- Turns the forearm of a wafer robot. 600 a year.
- A belt of 5 mm pitch with round teeth, 15 wide, comes from a fixed pulley of 54 teeth. The elbow must turn exactly twice as far as the shoulder.
- Belt pull: 126 N at the drive's rated torque, 420 N at its peak.
- Above, the pulley is joined to the forearm's shaft, whose face is 47 across. On a 27 circle it has two 3 mm pins, opposite each other on the x axis, and four M3 threads at 60 degrees to them.
- Below, a flange plate keeps the belt on. It centres itself by a hub 32.9 across and 2 high.
- A fixed post, 17 across, passes up through the middle.
- The forearm's angle must come right when the belt is laid on. The belt has 107 teeth and runs over centres of 160, with an idler on the back of either run, both set alike. The shaft's x axis points to the wrist. With the forearm folded straight back, wrist over shoulder, a groove of the fixed pulley points to the elbow.
- It works in a clean room, below passing wafers, so wear dust counts.

Half of 54 gives 27 teeth, a pitch radius of 21.5 and a peak torque of 420 × 0.0215 = 9 N m. The two pins carry it with 330 N each, and the screws only clamp.

The blank is turned from 6061 bar and the teeth are wire-cut straight through. That rules out flanges in one piece; the shaft's 47 face above and the loose plate below do their work. Hard anodising keeps the aluminium teeth from wearing to dust.

It is 16 high for the 15 belt. The bore is 18, which leaves 0.5 round the standing post. Between the screw holes and the tooth roots 3.5 of metal remains, and 2.3 outside the recess for the plate's hub.

The teeth are cut at a set angle to the pin holes, so the belt meets a groove when the forearm points where it should. That holds one way round only, and the pins let the pulley go on either way. With 27 teeth, the pin hole on the program's +x lies in line with a groove and the one on -x in line with a tooth. The groove must point to the wrist; the other way round the teeth miss the belt's by half a pitch, and the forearm stands 6.7 degrees off.

So a dot 1.5 across and 0.5 deep shows which way is right. It lies in the floor of the recess, between the bore and the pin hole on +x, with 0.7 of metal to either. The pulley is fitted with the dot toward the wrist, which is checked before the flange plate hides it.

The part in build123d (millimetres):

```python
"""Elbow pulley. It is fitted with its dot, on +x, toward the wrist, along the shaft's own x axis."""

import math
from build123d import *

CENTRE = [(0, 0)]


def polar(radius, angle, about=(0, 0)):
    return about[0] + radius * math.cos(math.radians(angle)), about[1] + radius * math.sin(math.radians(angle))


def circle_of(diameter, count, start=0, about=(0, 0)):
    return [polar(diameter / 2, start + 360 * k / count, about) for k in range(count)]


def pinned_circle(diameter, count):
    """A bolt circle as its two dowels, on the x axis, and its screws."""
    at = circle_of(diameter, count)
    return at[::count // 2], at[1:count // 2] + at[count // 2 + 1:]


def grid(xs, ys):
    return [(x, y) for x in xs for y in ys]


def pair(offset, middle=0):
    return middle - offset, middle + offset


CLEAR = {2.5: 2.9, 3: 3.4, 4: 4.5, 5: 5.5, 6: 6.6}
THIN_SHEET = 1.52
GRIP = 0.02

class ARM_PIN:
    """The dowels that keep an arm's line; each stands half in either part."""
    d, length, short = 3, 10, 6


class HTD5:
    """The belt's round teeth, and the pulleys for them."""
    pitch, width, back, land = 5, 9, 1.17, 0.57
    tooth = [(0.58, 1.92), (1.3, 1.1), (1.52, 0)]
    groove, depth, face, flange, hub = 3.15, 2.16, 11, 1.5, 8


class HTD5_WIDE(HTD5):
    width, face = 15, 16

LINK = 160
FLOOR_THICK = 3
SHOULDER_TEETH, ELBOW_TEETH, FIRST_BELT, FIRST_BELT_Z = 54, 27, 107, 10.5  # the belt pulls 126 N at the reducer's rated torque
ELBOW_BORE = 18
ELBOW_PULLEY_PINS, ELBOW_PULLEY_SCREWS = pinned_circle(27, 6)
FLANGE_HUB = (33, 2)


class FIRST_IDLER:
    """The screw's seat and the lid's outside count from the belt's middle."""
    x, bearing, width, roller, opening, throw = 95, 6001, HTD5_WIDE.face, 32, 25, 2.5
    boss, land, screw, length, seat, thread = 17, 16.8, 4, 25, -10.5, 7.2
    lid = -FIRST_BELT_Z - FLOOR_THICK - THIN_SHEET


class WRIST_DOT:
    """In the recess's floor, on the side that goes toward the wrist."""
    d, deep, at = 1.5, 0.5, (10.5, 0)


def rod(d, z0, z1, at=CENTRE, on=Plane.XY, mode=Mode.ADD):
    """Cylinders between two levels of the plane `on`."""
    with Locations(*[on.location * Pos(x, y, (z0 + z1) / 2) for x, y in at]):
        Cylinder(d / 2, abs(z1 - z0), mode=mode)


def bore(d, z0, z1, at=CENTRE, on=Plane.XY):
    rod(d, z0, z1, at, on, Mode.SUBTRACT)


def slab(face, z0, z1, on=Plane.XY, mode=Mode.ADD):
    """A flat outline extruded between two levels of the plane `on`."""
    extrude(on.offset(min(z0, z1)).location * face, amount=abs(z1 - z0), dir=on.z_dir, mode=mode)


def joined(bends):
    """A face from corners, each one point or the three points of an arc, with straight lines between."""
    edges = []
    for bend, following in zip(bends, bends[1:] + bends[:1]):
        if len(bend) == 3:
            edges.append(Edge.make_three_point_arc(*bend))
        if (Vector(bend[-1]) - Vector(following[0])).length > 1e-6:
            edges.append(Edge.make_line(bend[-1], following[0]))
    return Face(Wire(edges))


def wraps(wheels):
    """A band runs anticlockwise round wheels (x, y, radius; negative for one outside it): the angle at which it meets each, and its wrap."""
    leaves = [math.degrees(math.atan2(b[1] - a[1], b[0] - a[0]) - math.acos((a[2] - b[2]) / math.dist(a[:2], b[:2]))) for a, b in zip(wheels, wheels[1:] + wheels[:1])]
    return [(leaves[k - 1], (leaves[k] - leaves[k - 1]) % math.copysign(360, wheel[2])) for k, wheel in enumerate(wheels)]


def pitch_radius(kind, teeth):
    return teeth * kind.pitch / (2 * math.pi)


def tip_diameter(kind, teeth):
    return 2 * (pitch_radius(kind, teeth) - kind.land)


def toothed(kind, teeth):
    """A pulley's outline, with a round-bottomed groove on +x."""
    tip, half = tip_diameter(kind, teeth) / 2, kind.groove / 2
    mouth, step, bends = math.degrees(math.asin(half / tip)), 360 / teeth, []
    ease = 0.05 * kind.pitch  # the tips' corners are broken
    for k in range(teeth):
        root = polar(tip - kind.depth + half, k * step)
        bends.append([polar(half, k * step + a, root) for a in (-90, 180, 90)])
        bends.append([polar(tip - ease, k * step + mouth)])
        bends.append([polar(tip, (k + 0.5) * step + f * (step / 2 - mouth - math.degrees(ease / tip))) for f in (-1, 0, 1)])
        bends.append([polar(tip - ease, (k + 1) * step - mouth)])
    return joined(bends)


class BeltDrive:
    """A pulley at the origin, a second on +x, and perhaps an idler on the back of each run: both together make the belt taut, one against the other turns the second pulley."""

    def __init__(self, kind, teeth, first, second, centres, idler=None):
        self.kind, self.teeth, self.idler = kind, teeth, idler
        near, far = self.wheels = ((0, 0, pitch_radius(kind, first)), (centres, 0, pitch_radius(kind, second)))
        if idler:
            roller = idler.roller / 2 + kind.back
            tight, slack = roller, min(near[2], far[2]) + roller
            for _ in range(30):
                y = (tight + slack) / 2
                self.wheels = (near, (idler.x, -y, -roller), far, (idler.x, y, -roller))
                tight, slack = (y, slack) if sum(arc + run for *_, arc, run in self.legs()) > teeth * kind.pitch else (tight, y)
            self.idlers, self.idler_screws = (grid([x], pair(y)) for x in (idler.x, idler.x + idler.throw))
        legs, k = self.legs(), self.wheels.index(far)
        self.start = math.radians(-legs[0][1]) * near[2] % kind.pitch  # from where the belt meets the first pulley to its first tooth
        between = sum(arc + run for *_, arc, run in legs[:k])
        self.phase = (legs[k][1] + math.degrees((self.start - between) / far[2])) % (360 / second)  # a groove of the second pulley

    def legs(self):
        """For each wheel: the angle of arrival, the wrap, its length, and the straight run that follows."""
        following = self.wheels[1:] + self.wheels[:1]
        return [(a, meets, wrap, math.radians(wrap) * a[2], math.sqrt(math.dist(a[:2], b[:2]) ** 2 - (a[2] - b[2]) ** 2)) for a, b, (meets, wrap) in zip(self.wheels, following, wraps(self.wheels))]

    def point(self, along, inside):
        along %= self.teeth * self.kind.pitch
        legs = self.legs()
        for leg in legs:
            (x, y, r), meets, wrap, arc, run = leg
            if along < arc:
                return polar(r - inside, meets + wrap * along / arc, (x, y))
            if along < arc + run or leg is legs[-1]:
                return polar(along - arc, meets + wrap + 90, polar(r - inside, meets + wrap, (x, y)))
            along -= arc + run


FIRST_DRIVE = BeltDrive(HTD5_WIDE, FIRST_BELT, SHOULDER_TEETH, ELBOW_TEETH, LINK, FIRST_IDLER)

high = HTD5_WIDE.face
with BuildPart() as pulley:
    slab(Rot(0, 0, FIRST_DRIVE.phase + 180) * toothed(HTD5_WIDE, ELBOW_TEETH), 0, high)  # the phase is the first link's, and the folded forearm points back along it
    bore(ELBOW_BORE, 0, high)
    bore(FLANGE_HUB[0], 0, FLANGE_HUB[1])
    bore(CLEAR[3], 0, high, ELBOW_PULLEY_SCREWS)
    bore(ARM_PIN.d + GRIP, 0, high, ELBOW_PULLEY_PINS)
    bore(WRIST_DOT.d, FLANGE_HUB[1], FLANGE_HUB[1] + WRIST_DOT.deep, [WRIST_DOT.at])

result = pulley.part
```
